We need a seal between a robot's cast base and the steel plate that carries its sockets. Take the centre of the base's window as datum.

- The window is 372 mm wide and 152 high, with 16 mm corners.
- The cast face round it is 480 × 236 and is not machined.
- The plate is 448 × 208, with 12 mm corners.
- It rests on eight bosses, 14 mm across at the root, at x = ±70 and ±210, y = ±90. They hold it 3.4 mm off the cast face.

The seal must keep out dust and hose water and make up for the rough casting. It carries no load, and it comes off whenever the plate does. We build 1,500 robots a year, one seal each.

The cast face is rough, so the seal has to be soft and thick compared with the 3.4 mm gap. I use 5 mm closed-cell EPDM foam rubber; open cells would soak up water and let it through. The bosses stop the plate, so the squeeze is always (5 − 3.4) / 5 = 32%, however hard the screws are tightened.

The outline follows the plate and the opening follows the window. That leaves a band 28 mm wide above and below, and 38 mm at the sides. Eight 14.5 mm holes slip over the bosses with 0.25 mm to spare all round, so the gasket hangs in place while the plate goes on. Between each hole and the outer edge 6.75 mm of foam remains, and as much toward the window above and below.

A steel-rule die cuts outline, window and holes in one stroke. The part is flat, so it needs no mould.

CAD program (CadQuery, mm):

```python
"""Connector gasket. The origin lies 128 mm below the window's centre; y points up."""

import cadquery as cq


def grid(us, vs):
    return [(u, v) for u in us for v in vs]


def oblong(u0, u1, v0, v1, r):
    """A plate of the foam's thickness with rounded corners."""
    return (
        cq.Workplane("XY")
        .center((u0 + u1) / 2, (v0 + v1) / 2)
        .rect(u1 - u0, v1 - v0)
        .extrude(FOAM)
        .edges("|Z")
        .fillet(r)
    )


FOAM = 5
BASE_WINDOW = oblong(-186, 186, 52, 204, 16)
CONNECTOR_OUTLINE = oblong(-224, 224, 24, 232, 12)
CONNECTOR_HOLES = grid((-210, -70, 70, 210), (38, 218))

result = (
    CONNECTOR_OUTLINE
    .cut(BASE_WINDOW)
    .faces(">Z")
    .workplane(origin=(0, 0, FOAM))
    .pushPoints(CONNECTOR_HOLES)
    .hole(14.5)
)
```
